This shaft joins the spinning bell of a small drone motor to its bearings and keeps the bell from flying off. Taking the underside of the lower bearing as zero, two ball bearings with 2 mm bores occupy 0 to 2.5 mm and 5.3 to 7.8 mm, and the aluminium bell's 2.00 mm bore runs from 8.15 to 11.4 mm. A DIN 6799 clip of size 1.5, 0.4 mm thick, goes directly under the lower bearing. The bell lifts with 0.53 N, plus 1 N from a spring washer, at up to 9,900 rpm. Losing a blade would pull sideways with 17 N at 14.4 mm. A year's production takes 800,000.

Lift tries to pull the bell off upward, so friction alone should not hold it. The shaft has a head, 2.8 mm across and 0.4 mm high, on top of the bell. It stops the press at the right depth and carries the lift, while the clip below the bearing holds the shaft down.

Heading forms this from wire with little waste. The 1.5 mm groove is then turned, and the shaft is hardened and ground. Grinding gives two diameters in one plunge: 1.99 mm, which slides through the bearings, and 2.02 mm, which presses into the bell with 0.02 mm of interference.

The worst bending is at the upper bearing when a blade is lost: 17 x 7.85 / 0.77 = 173 MPa, low for hardened 420 steel. The groove lies at the underside of the lower bearing, outside that bending. Total length is 13.1 mm.

CAD program (FreeCAD, mm):

```python
"""Motor shaft, head up. The underside of the lower bearing lies at z = 4.4."""

import FreeCAD as App
import Part
from FreeCAD import Vector

POD_DECK = (3.4, 4.4)
BELL_Z1 = 15.3
PIVOT_BOSS_H = 0.5
BELL_TOP = BELL_Z1 + PIVOT_BOSS_H
STATOR_Z = 9.2
STATOR_H = 3
SHAFT_D, SHAFT_Z, SHAFT_HEAD_D = 2, (3.1, BELL_TOP + 0.4), 2.8
JOURNAL_D, SHAFT_PRESS_D = 1.99, 2.02       # in the bearings and in the bell
WASHER_FITTED = 0.35
CLIP_T, GROOVE_D = 0.4, 1.5
HUB_Z = STATOR_Z + STATOR_H + WASHER_FITTED
GROOVE_Z = (POD_DECK[1] - CLIP_T, POD_DECK[1] + 0.05)


def shaft_profile(journal, press):
    """Half section (r, z) from the foot to the dimpled head, which stops the press and carries the bell's lift."""
    (foot, top), head = SHAFT_Z, SHAFT_HEAD_D / 2
    return [(0, foot), (JOURNAL_D / 2 - 0.2, foot), (journal / 2, foot + 0.2 + (journal - JOURNAL_D) / 2), (journal / 2, HUB_Z - 0.3), (press / 2, HUB_Z), (press / 2, BELL_TOP),
            (head, BELL_TOP), (head, top - 0.15), (head - 0.15, top), (0.75, top), (0.55, top - 0.15), (0, top - 0.15)]


points = [Vector(r, 0, z) for r, z in shaft_profile(JOURNAL_D, SHAFT_PRESS_D)]
profile = Part.Face(Part.makePolygon(points + points[:1]))
shaft = profile.revolve(Vector(0, 0, 0), Vector(0, 0, 1), 360)

# for a DIN 6799 clip
groove_base = Vector(0, 0, GROOVE_Z[0])
groove_h = GROOVE_Z[1] - GROOVE_Z[0]
groove = Part.makeCylinder(SHAFT_D, groove_h, groove_base).cut(
    Part.makeCylinder(GROOVE_D / 2, groove_h, groove_base))
shaft = shaft.cut(groove)

result = shaft
Part.show(result)
```
